- Body of a self-contained encoder on the back of a servo motor. It holds the spindle's bearings and two circuit boards.
- Datum: the mounting face, z away from the motor.
- Motor: register 52 H7, 1.5 mm deep; three M3 on a 64 mm circle at 60°, 180° and 300°; a 3 mm dowel on the same circle at 270°, 6 mm high.
- A 23 mm Oldham coupling turns inside, up to z = 6.
- Two 688 bearings, 16 mm outside, lie between z = 6.5 and 18.5, pushed apart with 19 N while their outer rings are bonded in. A 10 mm spindle passes out above and carries a 38 mm code disc at z = 23.3 to 24.3.
- Detector board at z = 20: two M2 screws at 22 mm radius, 79° and 161°. Ten soldered pins stand 0.5 mm below it in a row 12 mm long, across the radius at 22 mm and 136°.
- Main board at z = 30.5: three M2.5 on a 45 mm circle at 60°, 180° and 300°.
- Everything fits a cover of 72 mm inside. 20,000 a year.

The disc runs true in the spindle's own bearings. The Oldham coupling takes up any offset between spindle and motor shaft, but its slider then rubs to and fro at every turn and wears, so the bearing seat must be true to the spigot. The part is a hat in A380, die cast, with spigot, foot and bearing seat turned from below in one chucking.

The 16.02 mm seat is 12 mm deep, in a boss that hangs under the deck and ends at z = 6.5, above the coupling. A lip of 14 mm bore stops the upper bearing and lets the spindle through. The wall is 55 mm outside at the deck. That leaves the M3 heads free on the 70.5 mm flange, where a driver reaches them past the boards.

The deck is 2.5 mm thick, with pads under the M2 threads. A pocket 1 mm deep keeps it 0.5 mm away from the soldered pins. Three cast posts, 10.5 mm high, carry the main board and clear the disc by 0.8 mm. The dowel's hole is 3.2 mm: it lets the housing go on one way only and leaves the centring to the 51.97 mm spigot.

The part in FreeCAD (millimetres):

```python
"""Encoder housing."""

import math
import FreeCAD as App
import Part
from FreeCAD import Vector

STOCK = 0.5
DRAFT = 1.5
CORE_DRAFT = 3
LEAD_IN = 0.5
DRILL_POINT = 140
PITCH = {2: 0.4, 2.5: 0.45, 3: 0.5, 4: 0.7, 5: 0.8, 8: 1.25}
CLEARANCE = {2: 2.2, 2.5: 2.7, 3: 3.4, 4: 4.5, 5: 5.5}
SKIRT = 15
SEAM = 1
FRAME_AT, FRAME_L = SKIRT + SEAM, 61
PLATE_AT, PLATE_T = FRAME_AT + FRAME_L, 4
REAR_BEARING, REAR_BEARING_AT = (20, 28.6, 47, 14), 60.5  # 6204
WAVE_AT = REAR_BEARING_AT + REAR_BEARING[3]
ENCODER_SEAT_DEPTH = 0.5
PLATE_BACK = PLATE_AT + PLATE_T
ENCODER_AT = PLATE_BACK - ENCODER_SEAT_DEPTH
ENCODER_REGISTER_D = 52
ENCODER_CIRCLE, ENCODER_ANGLE, ENCODER_M = 64, 60, 3
DOWEL_ANGLE = 270
DOWEL_HOLE = 3.2
COUPLING_T = 4
SLIDER_WEB = 1.8
SLIDER_PLAY = 0.6
SLIDER_ROOT_R = 0.25
DRIVE_HUB_AT = WAVE_AT + 0.5
SLIDER_AT = DRIVE_HUB_AT + COUPLING_T + SLIDER_PLAY + SLIDER_ROOT_R + SLIDER_WEB / 2
DRIVEN_HUB_AT = SLIDER_AT + SLIDER_WEB / 2 + SLIDER_ROOT_R + SLIDER_PLAY
SPINDLE_BEARING = (8, 10.6, 16, 5)
SHIM_T = 0.5
SPACER_T = 2
SHIM_AT = DRIVEN_HUB_AT + COUPLING_T
SPACER_AT = SHIM_AT + SHIM_T + SPINDLE_BEARING[3]
SPINDLE_BEARINGS_AT = (SHIM_AT + SHIM_T, SPACER_AT + SPACER_T)
SPINDLE_SHOULDER_AT = SPINDLE_BEARINGS_AT[1] + SPINDLE_BEARING[3]
SPINDLE_SEAT_D = 16.02
SPINDLE_LIP_D = 14
SPINDLE_BOSS_D = 21
HOUSING_FLANGE_D, HOUSING_FLANGE_T, HOUSING_SPIGOT_L = 70.5, 3, 1.2
HOUSING_D, HOUSING_BORE, DECK_AT, DECK_T = 55, 48, 100.5, 2.5
MAIN_BOARD_AT = 111
POST_CIRCLE, POST_D, POST_M = 45, 5, 2.5
DETECTOR_ANGLE = 120
DETECTOR_SCREW_R, DETECTOR_SCREW_ANGLE, DETECTOR_M = 22, 41, 2
HEADER_R = 22
HEADER_ANGLE = DETECTOR_ANGLE + 16
POCKET_W, POCKET_L, POCKET_DEPTH, POCKET_DRAFT = 4, 14.5, 1, 10
POST_THREAD = (5.2, 6.5)


def polar(r, angle):
    return r * math.cos(math.radians(angle)), r * math.sin(math.radians(angle))


def ring(diameter, count, first=0):
    """Points evenly spaced on a circle."""
    return [polar(diameter / 2, first + 360 * k / count) for k in range(count)]


def lean(height, angle=DRAFT):
    return height * math.tan(math.radians(angle))


def outline(corners):
    """A closed wire through corners (x, y) or (x, y, radius)."""
    points = [Vector(c[0], c[1], 0) for c in corners]
    bends = []
    for k, corner in enumerate(corners):
        p = points[k]
        if len(corner) < 3:
            bends.append((p,))
            continue
        radius = corner[2]
        u = (points[k - 1] - p).normalize()
        v = (points[(k + 1) % len(points)] - p).normalize()
        half = u.getAngle(v) / 2
        reach = radius / math.tan(half)
        middle = p + (u + v).normalize() * (radius / math.sin(half) - radius)
        bends.append((p + u * reach, middle, p + v * reach))
    edges = []
    for k, bend in enumerate(bends):
        edges.append(Part.LineSegment(bends[k - 1][-1], bend[0]).toShape())
        if len(bend) == 3:
            edges.append(Part.Arc(*bend).toShape())
    return Part.Wire(edges)


def revolved(corners):
    """A half section (radius, z), revolved about z."""
    section = Part.Face(outline(corners)).rotated(Vector(0, 0, 0), Vector(1, 0, 0), 90)
    return section.revolve(Vector(0, 0, 0), Vector(0, 0, 1), 360)


def blind_thread(d, thread, drilled):
    """The room of a tapped hole that goes down from z = 0 and ends in the drill's point."""
    core = (d - PITCH[d]) / 2
    return revolved([(0, 0), (d / 2, 0), (d / 2, -thread), (core, -thread), (core, -drilled),
                     (0, -drilled - core / math.tan(math.radians(DRILL_POINT / 2)))])


ENCODER_HOLES = ring(ENCODER_CIRCLE, 3, ENCODER_ANGLE)
DOWEL = polar(ENCODER_CIRCLE / 2, DOWEL_ANGLE)
POSTS = ring(POST_CIRCLE, 3, ENCODER_ANGLE)
DETECTOR_HOLES = [polar(DETECTOR_SCREW_R, DETECTOR_ANGLE + side * DETECTOR_SCREW_ANGLE) for side in (-1, 1)]
HEADER = App.Placement(Vector(*polar(HEADER_R, HEADER_ANGLE), 0), App.Rotation(Vector(0, 0, 1), HEADER_ANGLE))
DECK, POST_TOP = DECK_AT - ENCODER_AT, MAIN_BOARD_AT - ENCODER_AT
BOSS_END, SPINDLE_LIP = SPINDLE_BEARINGS_AT[0] - ENCODER_AT, SPINDLE_SHOULDER_AT - ENCODER_AT
HOUSING_SPIGOT_R = ENCODER_REGISTER_D / 2 - 0.015
HOUSING_FOOT = [(HOUSING_BORE / 2 - 1, -HOUSING_SPIGOT_L), (HOUSING_SPIGOT_R - 0.3, -HOUSING_SPIGOT_L), (HOUSING_SPIGOT_R, 0.3 - HOUSING_SPIGOT_L),
                (HOUSING_SPIGOT_R, 0), (HOUSING_FLANGE_D / 2 + 1, 0)]
SPINDLE_SEAT = [(SPINDLE_BOSS_D / 2 + 1, BOSS_END), (SPINDLE_SEAT_D / 2 + LEAD_IN, BOSS_END), (SPINDLE_SEAT_D / 2, BOSS_END + LEAD_IN),
                (SPINDLE_SEAT_D / 2, SPINDLE_LIP), (SPINDLE_LIP_D / 2, SPINDLE_LIP), (SPINDLE_LIP_D / 2, DECK + 1)]


def pocket_outline(inset, z):
    x, y, radius = POCKET_W / 2 - inset, POCKET_L / 2 - inset, 1.5 - inset
    return outline([(x, y, radius), (-x, y, radius), (-x, -y, radius), (x, -y, radius)]).translated(Vector(0, 0, z))


def encoder_housing_casting():
    """A hat over the coupling, with a bearing boss under its deck and three posts on it; the die parts under the flange."""
    under, foot, boss_end = DECK - DECK_T, -HOUSING_SPIGOT_L - STOCK, BOSS_END - STOCK
    flange, wall, bore, boss, seat = HOUSING_FLANGE_D / 2, HOUSING_D / 2, HOUSING_BORE / 2, SPINDLE_BOSS_D / 2, SPINDLE_SEAT_D / 2 - STOCK
    lip, spigot = SPINDLE_LIP_D / 2 - STOCK, HOUSING_SPIGOT_R + STOCK
    casting = revolved([(lip, DECK), (wall, DECK), (wall + lean(DECK - HOUSING_FLANGE_T), HOUSING_FLANGE_T, 0.8), (flange - lean(HOUSING_FLANGE_T), HOUSING_FLANGE_T),
                        (flange, -STOCK), (spigot + lean(HOUSING_SPIGOT_L), -STOCK), (spigot, foot), (bore + lean(under - foot, 2), foot), (bore, under, 1.5),
                        (boss + lean(under - boss_end, 2), under, 1.5), (boss, boss_end), (seat + lean(SPINDLE_LIP - boss_end) / 2, boss_end),
                        (seat - lean(SPINDLE_LIP - boss_end) / 2, SPINDLE_LIP - STOCK), (lip + lean(DECK - SPINDLE_LIP, CORE_DRAFT), SPINDLE_LIP - STOCK)])
    height = POST_TOP - DECK
    posts = [Part.makeCone(POST_D / 2 + lean(height), POST_D / 2, height, Vector(x, y, DECK)) for x, y in POSTS]
    # Pads under the deck, for the threads of the detector's screws
    pad = POST_D / 2 + 1
    pads = [Part.makeCone(pad, pad - lean(DECK_T / 2, CORE_DRAFT), DECK_T / 2, Vector(x, y, under), Vector(0, 0, -1))
            for x, y in DETECTOR_HOLES]
    casting = casting.fuse(posts + pads).removeSplitter()
    # A pocket keeps the deck off the soldered ends of the header
    pocket = Part.makeLoft([pocket_outline(0, DECK), pocket_outline(lean(POCKET_DEPTH, POCKET_DRAFT), DECK - POCKET_DEPTH)], True, True)
    return casting.cut(pocket.transformed(HEADER.toMatrix()))


housing = encoder_housing_casting()
below = -HOUSING_SPIGOT_L - 1
housing = housing.cut(revolved([*HOUSING_FOOT, (HOUSING_FOOT[-1][0], below), (HOUSING_FOOT[0][0], below)]))
housing = housing.cut(revolved([(0, BOSS_END - 1), (SPINDLE_SEAT[0][0], BOSS_END - 1), *SPINDLE_SEAT, (0, DECK + 1)]))
holes = [Part.makeCylinder(CLEARANCE[ENCODER_M] / 2, HOUSING_FLANGE_T + 2, Vector(x, y, -1)) for x, y in ENCODER_HOLES]
holes.append(Part.makeCylinder(DOWEL_HOLE / 2, HOUSING_FLANGE_T + 2, Vector(*DOWEL, -1)))
holes += [Part.makeCylinder(DETECTOR_M / 2, 2 * DECK_T, Vector(x, y, DECK - 2 * DECK_T)) for x, y in DETECTOR_HOLES]
holes += [blind_thread(POST_M, *POST_THREAD).translated(Vector(x, y, POST_TOP)) for x, y in POSTS]
housing = housing.cut(holes).removeSplitter()

result = housing
Part.show(result)
```
